Three identical joints connect two electric cylinders to the frame of a machine with a tall mast. Each needs a pin, 600 a year in all.

From the inner face of one lug, along the pin's axis: two welded lugs, 6 mm thick, stand 20.6 mm apart, so they measure 32.6 mm over their outer faces. Welding may spread them by some tenths. Their holes are reamed to 10 mm. The cylinder's eye between them is 20 mm wide with a 10 mm bore.

The greatest force is 3,600 N, pushing or pulling across the pin, while the eye swings a few degrees. Play matters: 0.1 mm in the joint that sets the mast's pitch moves the blade at its top by about 1.6 mm towards the wall. A fitter must be able to take the pin out from one side with hand tools. Damp, dusty surroundings.

Play is the strict demand, so the shank is 9.97 mm, only 0.03 mm under the reamed holes. Lugs and eye each have that much play, 0.06 mm together, so the blade can move by about 1 mm.

Strength follows from the bore. In double shear the pin sees 3,600 N / (2 x 78 mm²) = 23 MPa. Bending across eye and lugs is the harder case: about 3,600 / 8 x (20 + 12 + 1.2) = 15 N m, or 154 MPa. C45 carries that with room; I turn it from bar and plate it with zinc.

A 15 mm head, 2.5 mm thick, stops it on one side. On the other a groove of 8 mm diameter takes a snap-on retaining clip, so the pin comes out from the head's side once the clip is pulled. The groove starts 33.4 mm from the head, 0.8 mm beyond the lugs, which covers their spread after welding. A 2 mm tail backs the clip, and its chamfer leads the pin in.

CAD program (FreeCAD, mm):

```python
"""Cylinder pin. z = 0 is the underside of its head, on the outer face of one lug; that lug's inner face is at z = 6."""

import FreeCAD as App
import Part
from FreeCAD import Vector

LEAD_IN = 0.5
BEARING_FIT = 0.03  # off the shaft's diameter; leaves room for the zinc
PIN_PLAY = 0.8
CYLINDER_PIN_D = 10
CLEVIS_T = 6
CLEVIS_GAP = 20.6
CLEVIS_SPAN = CLEVIS_GAP + 2 * CLEVIS_T
PIN_HEAD_T, PIN_TAIL = 2.5, 2
CLIP = {8: (16, 1.0), 12: (23, 1.3)}  # DIN 6799, by groove: outside, thickness


def turned(half_section):
    """Revolves (radius, z) corners about the Z axis."""
    points = [Vector(r, 0, z) for r, z in half_section]
    face = Part.Face(Part.makePolygon(points + points[:1]))
    return face.revolve(Vector(0, 0, 0), Vector(0, 0, 1), 360)


def clip_pin_section(d, span, groove_d, head_d, fit):
    """A headed pin from z = 0 through span, with a groove for a DIN 6799 clip."""
    r, c, start = (d - fit) / 2, LEAD_IN, span + PIN_PLAY
    end = start + CLIP[groove_d][1] + 0.05
    return [(0, -PIN_HEAD_T), (head_d / 2 - c, -PIN_HEAD_T), (head_d / 2, c - PIN_HEAD_T), (head_d / 2, 0), (r, 0), (r, start), (groove_d / 2, start), (groove_d / 2, end),
            (r, end), (r, end + PIN_TAIL - c), (r - c, end + PIN_TAIL), (0, end + PIN_TAIL)]


CYLINDER_PIN = (CYLINDER_PIN_D, CLEVIS_SPAN, 8, 15, BEARING_FIT)
half_section = clip_pin_section(*CYLINDER_PIN)

result = turned(half_section)
Part.show(result)
```
